Cover for the four motors at a robot's elbow. They and their plugs are sealed themselves, but need protection from chips and knocks. Datum: elbow axis; x along it toward the lower arm, y ahead, z up.

- It meets the housing's edge at x = 55, whose outline runs through (y, z) = (163, 66), (163, 352), (−58, 352), (−127, 200), (−112, 66), with the last three corners rounded to 50, 34 and 32, and round a barrel of radius 127 on the axis. In front it meets a plate at y = 163.
- The barrel goes on back to x = −9, with a radius of 111 from x = 28. The frame behind the plate takes up y = 126 to 163 and z = 73 to 345, back to x = −169. A gusset joins the two, also back to x = −9; its lower edge runs from (y, z) = (96, −42) through (150, 74) to (163, 76).
- Elbow motor: 142 square on the axis, back to x = −204, plugs out to y = 97.
- Wrist motors: 100 square, centred at x = −102, z = 157 and 263, back to y = −32; and at x = 0, z = 210, back to y = −87.
- M6 threads for it: x = −169, y = 146, z = 130 and 282. More may be set on the motor's face at x = −9 and the frame's at y = 131.
- Coolant must not collect inside. It comes off for every motor repair. 1,200 yearly.

For a deep shell of this size, 1,200 a year are too few to pay for a mould or press tool. I sand-cast it in A356 with walls of 5, drawn toward the open rim with 1° of draft.

The main box ends at x = −175. Only over the elbow motor does a bulge go on to −214, which leaves 5 behind the motor's end. Since everything under it is sealed, the hood has no gasket: rim and front edge are milled to stand 0.5 off their neighbours, and coolant drains out. Round the barrel and the gusset the edge stays as cast, 3 or more off.

Six M6 screws hold it, two on the frame and four on standoffs. On the bulge, dimples 7 deep sink the heads; on the main side they stand 4 proud. The two at the top pull forward, so each lies at the end of an open trough, 32 wide, that leads the key in from behind. The troughs lie across the pattern's draw, so each is formed by a core of its own. Every head has a spot face of 14, because the cast skin isn't flat enough.

The model, in build123d:

```python
"""Hood."""

import math
from functools import cache
from typing import NamedTuple
from build123d import *

STOCK = 3  # on the machined faces of castings
DRAFT = 1.5
PRINT = 30  # length of a core print
LEAD = 0.8  # lead-in of seats
REAM_SPARE = 0.5  # a blind hole is drilled so much deeper than it is reamed
SPOT_STOCK = 2  # on the small cast pads that are spot-faced away under a screw's head
CLEARANCE = {3: 3.4, 4: 4.5, 5: 5.5, 6: 6.6, 8: 9, 10: 11, 12: 13.5, 16: 17.5, 20: 22}
WAYS = {"+X": (1, 0, 0), "-X": (-1, 0, 0), "+Y": (0, 1, 0), "-Y": (0, -1, 0), "+Z": (0, 0, 1), "-Z": (0, 0, -1)}


class Bevel(float):
    """Marks a corner of an outline as chamfered by so much; a plain number there is a radius."""


class Cut(NamedTuple):
    """A pattern of machined features. Each place lies on the finished face, with its z out of the metal."""
    kind: str  # drill, tap, ream, slot, sink, bore, face or flat
    places: list
    d: float = 0
    depth: float = 0
    over: float = 0  # how far above the face the tool clears the metal
    through: bool = False
    area: tuple = ()  # the outline of a flat or slot
    pitch: float = 0


def at(axis, x=0, y=0, z=0):
    """A place whose z points along that axis."""
    return Location(Plane((x, y, z), (0, 0, 1) if axis[1] == "Y" else (0, 1, 0), WAYS[axis]))


def box_outline(x0, x1, y0, y1, r=0):
    return [(x0, y0, r), (x1, y0, r), (x1, y1, r), (x0, y1, r)]


def corner_points(points):
    """For each corner of an outline: where it begins, the middle of its arc (or None), and where it ends."""
    out = []
    for before, point, after in zip(points[-1:] + points[:-1], points, points[1:] + points[:1]):
        p, size = Vector(*point[:2]), point[2] if len(point) > 2 else 0
        u, v = (Vector(*before[:2]) - p).normalized(), (Vector(*after[:2]) - p).normalized()
        if not size or isinstance(size, Bevel):
            out.append((p + u * size, None, p + v * size))
            continue
        half = math.acos(u.dot(v)) / 2
        back = size / math.tan(half)
        out.append((p + u * back, p + (u + v).normalized() * (size / math.sin(half) - size), p + v * back))
    return out


def outline(points, plane=Plane.XY):
    """A sketch from corners (u, v), (u, v, radius) or (u, v, Bevel)."""
    corners, edges = corner_points(list(points)), []
    for (start, middle, end), (following, _, _) in zip(corners, corners[1:] + corners[:1]):
        if middle is not None:
            edges.append(Edge.make_three_point_arc(start, middle, end))
        elif (end - start).length > 1e-6:
            edges.append(Edge.make_line(start, end))
        if (following - end).length > 1e-6:
            edges.append(Edge.make_line(end, following))
    return plane.from_local_coords(Face(Wire(edges)))


def inset(points, wall):
    """The same outline one wall further in."""
    pairs = list(zip(points, points[1:] + points[:1]))
    turn = math.copysign(1, sum(a[0] * b[1] - b[0] * a[1] for a, b in pairs))
    normals = [Vector(a[1] - b[1], b[0] - a[0]).normalized() * turn for a, b in pairs]
    out = []
    for point, m, n in zip(points, normals[-1:] + normals[:-1], normals):
        step = (m + n) * (wall / (1 + m.dot(n)))
        radius = point[2] if len(point) > 2 else 0
        out.append((point[0] + step.X, point[1] + step.Y, radius and max(radius - wall * math.copysign(1, m.cross(n).Z * turn), 3)))
    return out


def turn(section, place=Location(), mode=Mode.ADD):
    """Revolves a half section (radius, height) about the z of that place."""
    plane = Plane(place)
    revolve(outline(section, Plane(plane.origin, plane.x_dir, -plane.y_dir)), Axis(plane.origin, plane.z_dir), mode=mode)


def tube(outside, inside, z0, z1, edge=0):
    """The half section of a ring, or of a disc."""
    edge = Bevel(edge)
    bore_edge = edge if inside else 0
    return [(inside / 2, z0, bore_edge), (outside / 2, z0, edge), (outside / 2, z1, edge), (inside / 2, z1, bore_edge)]


def drafted(points, plane, height, edge=0, draft=DRAFT):
    """A prism that narrows from its parting plane, with its far edge rounded."""
    way = plane.z_dir * math.copysign(1, height)
    face = outline(points, plane)
    with BuildPart(mode=Mode.PRIVATE) as prism:
        extrude(face if face.normal_at().dot(way) > 0 else -face, abs(height), taper=draft)
        if edge:
            fillet(prism.faces().sort_by(Axis((0, 0, 0), way))[-1].edges(), edge)
    return prism.part


def across_x(x):
    return Plane((x, 0, 0), (0, 1, 0), (1, 0, 0))  # sketches in (y, z)


def across_y(y):
    return Plane((0, y, 0), (1, 0, 0), (0, -1, 0))  # sketches in (x, z)


def drilled(places, d, depth, over=STOCK):
    return Cut("drill", places, d, depth, over, True)


def flat(place, area, over=2 * STOCK):
    return Cut("flat", [place], over=over, area=tuple(area))


def cut_section(cut):
    """The half section of what a round cut takes away. Blind holes end in the drill's point."""
    r, point = cut.d / 2, 0.18 * cut.d
    if cut.kind == "bore":
        return [(0, 0), (r + LEAD, 0), (r, -LEAD), (r, -cut.depth), (0, -cut.depth)]
    if cut.through or cut.kind in ("sink", "face"):
        return tube(cut.d, 0, -cut.depth, cut.over)
    core, spare = (r - cut.pitch / 2, 2 * cut.pitch) if cut.kind == "tap" else (r - 0.1, REAM_SPARE)
    return [(0, cut.over), (r, cut.over), (r, -cut.depth), (core, -cut.depth), (core, -cut.depth - spare), (0, -cut.depth - spare - point)]


def machine(cuts):
    """Takes these faces, seats and holes out of the part that is being built."""
    for cut in cuts:
        if cut.area:
            tool = Solid.extrude(outline(cut.area), (0, 0, cut.over if cut.kind == "flat" else -cut.depth))
        else:
            tool = Solid.revolve(outline(cut_section(cut), Plane.XZ), 360, Axis.Z)
        with Locations(*cut.places):
            add(tool, mode=Mode.SUBTRACT)


SEAM_X = 55
HOOD_X = -175
BULGE_X = -214
HOOD_WALL = 5
HOOD_TOP, HOOD_BOTTOM = 352, 66
FRAME_Y = 163
HOOD_SIDE = [(220, HOOD_BOTTOM, 32), (220, HOOD_TOP, 32), (-58, HOOD_TOP, 50), (-127, 200, 34), (-112, HOOD_BOTTOM, 32)]
BULGE_SIDE = [(-119, 76, 22), (-73, -82, 24), (94, -92, 24), (138, 20, 40), (138, 114, 22)]
HOOD_EDGE, BULGE_EDGE = 26, 15
TROUGHS, TROUGH_W, TROUGH_FLOOR, TROUGH_SCREW_Z = [(-124, 12), (-30, -28)], 32, 321, 330
HOOD_SCREWS, BULGE_SCREWS = [(146, 282), (146, 130)], [(105, 68), (81, -57)]
DIMPLE_D, HOOD_DIMPLE, BULGE_DIMPLE = 22, 2, 7  # those screws lie in cast dimples, so deep
HOOD_SPOT = 14  # the spot face under each of the hood's screws
BARREL_HALF = 127
ELBOW_MOTOR_X = -9


def ahead_of(y):
    return Solid.make_box(600, 200, 800, Plane((-300, y, -300)))


def trough(x, y, wall=0):
    """A channel in the hood's top that leads a key to a screw."""
    half = TROUGH_W / 2 + wall
    face = outline(box_outline(x - half, x + half, TROUGH_FLOOR - wall, HOOD_TOP + 20, 6 + wall), across_y(y + wall))
    return Solid.extrude(face, (0, -170, 0))


HOOD_RIM_X, HOOD_FRONT = SEAM_X - 0.5, FRAME_Y - 0.5
HOOD_SCREW_SEATS = [at("-X", x, y, z) for x, holes in ((HOOD_X + HOOD_DIMPLE, HOOD_SCREWS), (BULGE_X + BULGE_DIMPLE, BULGE_SCREWS)) for y, z in holes]
TROUGH_SEATS = [at("-Y", x, y, TROUGH_SCREW_Z) for x, y in TROUGHS]


@cache
def hood_body():
    rim = across_x(SEAM_X + 2)
    with BuildPart() as body:
        add(drafted(HOOD_SIDE, rim, HOOD_X - SEAM_X - 2, HOOD_EDGE, 1))
        add(drafted(BULGE_SIDE, rim, BULGE_X - SEAM_X - 2, BULGE_EDGE, 1))
        add(ahead_of(FRAME_Y + 2), mode=Mode.SUBTRACT)
        for x, y in TROUGHS:
            add(trough(x, y), mode=Mode.SUBTRACT)
        for seat in HOOD_SCREW_SEATS:
            turn([(0, 0), (DIMPLE_D / 2 - 1, 0, 1), (DIMPLE_D / 2, BULGE_DIMPLE + 1), (0, BULGE_DIMPLE + 1)], seat, Mode.SUBTRACT)
        for seat in HOOD_SCREW_SEATS + TROUGH_SEATS:  # stock for the spot faces
            turn([(0, -1), (HOOD_SPOT / 2 - 0.5, -1), (HOOD_SPOT / 2 - 1, SPOT_STOCK), (0, SPOT_STOCK)], seat)
    return body.part


@cache
def hood_core():
    rim = across_x(SEAM_X + 2)
    with BuildPart() as core:
        for side, x, edge in ((HOOD_SIDE, HOOD_X, HOOD_EDGE), (BULGE_SIDE, BULGE_X, BULGE_EDGE)):
            add(drafted(inset(side, HOOD_WALL), rim, x + HOOD_WALL - SEAM_X - 2, edge - HOOD_WALL, 1))
            add(drafted(inset(side, HOOD_WALL), rim, PRINT))
        add(drafted(box_outline(-98, 60, 55, 95, 8), rim, HOOD_X + 8 - SEAM_X - 2, 4, 1))  # joins the two
        for x, y in TROUGHS:
            add(trough(x, y, HOOD_WALL), mode=Mode.SUBTRACT)
        for y, z in HOOD_SCREWS:  # pads that lie on the frame
            turn([(0, 0), (DIMPLE_D / 2 + 6, 0), (DIMPLE_D / 2 + 1, HOOD_WALL + 1), (0, HOOD_WALL + 1)], at("+X", HOOD_X, y, z), Mode.SUBTRACT)
        for seat in HOOD_SCREW_SEATS[2:]:
            turn([(0, -HOOD_WALL), (DIMPLE_D / 2 + 3, -HOOD_WALL, 2), (DIMPLE_D / 2 + HOOD_WALL, BULGE_DIMPLE), (0, BULGE_DIMPLE)], seat, Mode.SUBTRACT)
        turn([(0, ELBOW_MOTOR_X - 3), (111, ELBOW_MOTOR_X - 3, 3), (114, 25), (BARREL_HALF + 2, 29, 4), (BARREL_HALF + 3, SEAM_X + 2), (BARREL_HALF + 2, SEAM_X + PRINT), (0, SEAM_X + PRINT)], at("+X"))
        add([drafted(box_outline(60, FRAME_Y + 8, 28, 78, 4), rim, height, draft=1) for height in (ELBOW_MOTOR_X - SEAM_X - 5, PRINT)])  # round the housing's gusset
        for height in (-32, PRINT):  # the front and rear walls end square beside the barrel
            add([drafted(box_outline(*corner, 4), rim, height) for corner in ((60, 146, -100, 60), (-130, -90, 40, 79))])
    return core.part


HOOD_CUTS = [
    flat(at("+X", HOOD_RIM_X), box_outline(-135, FRAME_Y + 10, -100, HOOD_TOP + 5)),
    flat(at("+Y", y=HOOD_FRONT), box_outline(HOOD_BOTTOM - 5, HOOD_TOP + 5, HOOD_X - 5, SEAM_X + 5)),
    Cut("sink", HOOD_SCREW_SEATS + TROUGH_SEATS, HOOD_SPOT, 0, SPOT_STOCK + 1),
    drilled(HOOD_SCREW_SEATS, CLEARANCE[6], HOOD_WALL + 1),
    drilled(TROUGH_SEATS, CLEARANCE[6], HOOD_WALL, 0)]

with BuildPart() as hood:
    add(hood_body())
    add(hood_core(), mode=Mode.SUBTRACT)
    machine(HOOD_CUTS)

result = hood.part
```
